- Finger nut that sets an inside caliper; one turn moves the feet up to 10.3 mm, and users want to set 0.2 mm.
- It runs on an M3.5 × 0.6 screw and pushes on a 9 mm washer with a 3.9 mm bore.
- Datum: the washer's face, 8.5 mm outward from the axis of a post in the caliper's leg.
- The leg's flat back lies 4 mm from the screw's axis. Its edge is 3.9 mm outward of the post's axis when shut, and the leg tilts up to 37° about that axis.
- Finger torque reaches 0.3 N·m, which gives about 400 N of thrust.
- Hands and thread are often oily.
- Volume: 2,000 a year.

Setting 0.2 mm means turning the nut 7°, so the grip needs diameter. A 13.5 mm head moves 0.8 mm at its rim for that angle. Its 36 straight grooves, 0.3 mm deep, hold oily fingers.

Such a head can't start at the washer: at 37° of tilt the leg's edge would reach it. A neck 7 mm in diameter and 6.7 mm long stays 0.5 mm clear of the plane of the leg's back. It also moves the head out to where fingers have room. A step and a short cone join the two.

The nut is 15 mm long. The neck is bored to 3.9 mm and clears the screw, so the thread is the remaining 8.3 mm, over twice the screw's diameter. It is turned neck first from free-cutting steel, knurled, drilled, tapped through, parted and blackened.

The part in FreeCAD (millimetres):

```python
"""Nut."""

import FreeCAD as App
import Part
from FreeCAD import Vector

EDGE = 0.3  # chamfer on turned pieces
THREAD_D = 3.5
BORE = 3.9  # slides on the screw
NUT_D, NUT_L, HEAD_L = 13.5, 15, 6.3
NECK_D, NECK_L, CONE_D = 7, 6.7, 9
RIBS, RIB_DEPTH = 36, 0.3  # straight knurl

AXIS = Vector(0, 0, 1)

profile = Part.makePolygon([
    Vector(0, 0, 0),
    Vector(NECK_D / 2 - EDGE, 0, 0),
    Vector(NECK_D / 2, 0, EDGE),
    Vector(NECK_D / 2, 0, NECK_L),
    Vector(CONE_D / 2, 0, NECK_L),
    Vector(NUT_D / 2, 0, NUT_L - HEAD_L),
    Vector(NUT_D / 2, 0, NUT_L - EDGE),
    Vector(NUT_D / 2 - EDGE, 0, NUT_L),
    Vector(0, 0, NUT_L),
    Vector(0, 0, 0),
])
nut = Part.Face(profile).revolve(Vector(0, 0, 0), AXIS, 360)

square = Part.makePolygon([
    Vector(NUT_D / 2 + RIB_DEPTH, 0, NECK_L),
    Vector(NUT_D / 2, RIB_DEPTH, NECK_L),
    Vector(NUT_D / 2 - RIB_DEPTH, 0, NECK_L),
    Vector(NUT_D / 2, -RIB_DEPTH, NECK_L),
    Vector(NUT_D / 2 + RIB_DEPTH, 0, NECK_L),
])
groove = Part.Face(square).extrude(Vector(0, 0, NUT_L))
grooves = [
    groove.rotated(Vector(0, 0, 0), AXIS, i * 360 / RIBS)
    for i in range(RIBS)
]

result = (
    nut.cut(grooves)
    .cut(Part.makeCylinder(THREAD_D / 2, NUT_L))
    .cut(Part.makeCylinder(BORE / 2, NECK_L))  # the neck clears the screw
)
Part.show(result)
```
